- Left wall and both left corner posts of a pass box, a two-door hatch set in a cleanroom wall. No other frame stands behind it.
- Datum: outer face, floor. The cabinet is 650 mm deep and 1100 high.
- A doorway recess at front and rear begins 40 mm in from the datum and is 35 deep. A flat frame closes its back and laps 10 mm behind the post.
- Base and top trays meet the inner face with flanges 20 high.
- Two door stops sit on each post, 57.7 and 555.3 up, each with a foot 36 wide and 23 high centred 19 from the datum. A 250 N push on an open door puts 1020 N on each: 883 N toward the datum face, 510 N into the post. It acts 36 out from the post's face and 11 from the datum.
- Three M4 clip screws enter the rear post 14.5 from the datum, 750, 890 and 1030 up.
- Return air passes inside, under suction. Outside is wiped with 70% alcohol.
- The wall opening leaves 5 mm outside the datum.
- 600 a year.

The part has to be a wall and two posts at once, so I fold all three from one 1.2 mm sheet of 304. Laser cutting and four plain bends on a press brake do it without dedicated tools, and no seam runs up a corner to leak.

Each post has a face 40 wide and a return 35 deep. The return is the side of the doorway recess, and its edge butts on the door frame, where it is welded. That weld holds the return's free edge over the doorway's height.

The door stops load the posts hardest. Their 36 mm feet reach to 1 mm from the outer face and 3 mm from the doorway, so the 510 N pressing inward enters close to both folded webs and not in the middle of a thin face. The 883 N runs along the face, where the sheet is stiff, but it acts 36 mm out and so tips the foot. About the middle of the post that is 883 × 36 + 510 × 9 = 36,400 N·mm, or 940 N up and down on webs 38.8 mm apart. With half of the 510 N on each, 1190 N press in at the outer wall and 680 N pull out at the return.

Both webs take this in their own plane. The face has to bend over the 2.4 mm between the foot and the middle of the return: 680 × 2.4 = 1630 N·mm at most, where 23 mm of this sheet fold at 23 × 1.2² / 4 × 205 MPa = 1700 N·mm. It holds, but narrowly, so the foot's edge by the doorway must be welded along all its 23 mm. The outer edge overhangs the rounded corner: the foot touches the face only from 2.4 mm in, 1.8 mm from the middle of the outer wall, and 1190 × 1.8 = 2140 N·mm is more than the sheet bears. So that edge must be welded along its 23 mm too, with the gap under it filled, and the weld takes the push straight into the wall.

An M4 thread in 1.2 mm sheet would have fewer than two turns. The three clip holes are therefore 5.4 mm, for clinch nuts.

The part in CadQuery (millimetres):

```python
"""Left side."""

import cadquery as cq

WIDTH, DEPTH, HEIGHT = 610, 650, 1100
T = 1.2  # cabinet sheet, bent at an inside radius of one thickness
POST = 40
RECESS = 35
FRAME_Y = DEPTH / 2 - RECESS
CORD_X, CORD_CLIPS_Z = 279, (750, 890, 1030)  # the cord climbs the rear post, away from the door's swing
CLIP_SCREW = 11.5
CLINCH = {3: (4.2, 6.3, 1.5), 4: (5.4, 7.9, 2), 5: (6.4, 8.7, 2)}  # hole, body, height


def side_shell():
    """Outer side with its two posts; the outer face lies on x = 0."""
    inside = (
        cq.Workplane("XY", origin=(T, 0, 0))
        .box(POST - 2 * T, DEPTH - 2 * T, HEIGHT, centered=(False, True, False))
        .edges("|Z")
        .fillet(T)
    )
    opening = cq.Workplane("XY", origin=(POST / 2, 0, 0)).box(
        POST, 2 * FRAME_Y, HEIGHT, centered=(False, True, False)
    )
    return (
        cq.Workplane("XY")
        .box(POST, DEPTH, HEIGHT, centered=(False, True, False))
        .edges("|Z")
        .fillet(2 * T)
        .cut(inside)
        .cut(opening)
    )


# for the cord's clips on the rear post
clip_holes = (
    cq.Workplane("XZ")
    .pushPoints([(WIDTH / 2 - CORD_X - CLIP_SCREW, z) for z in CORD_CLIPS_Z])
    .circle(CLINCH[4][0] / 2)
    .extrude(-DEPTH)
)

result = side_shell().cut(clip_holes)
```
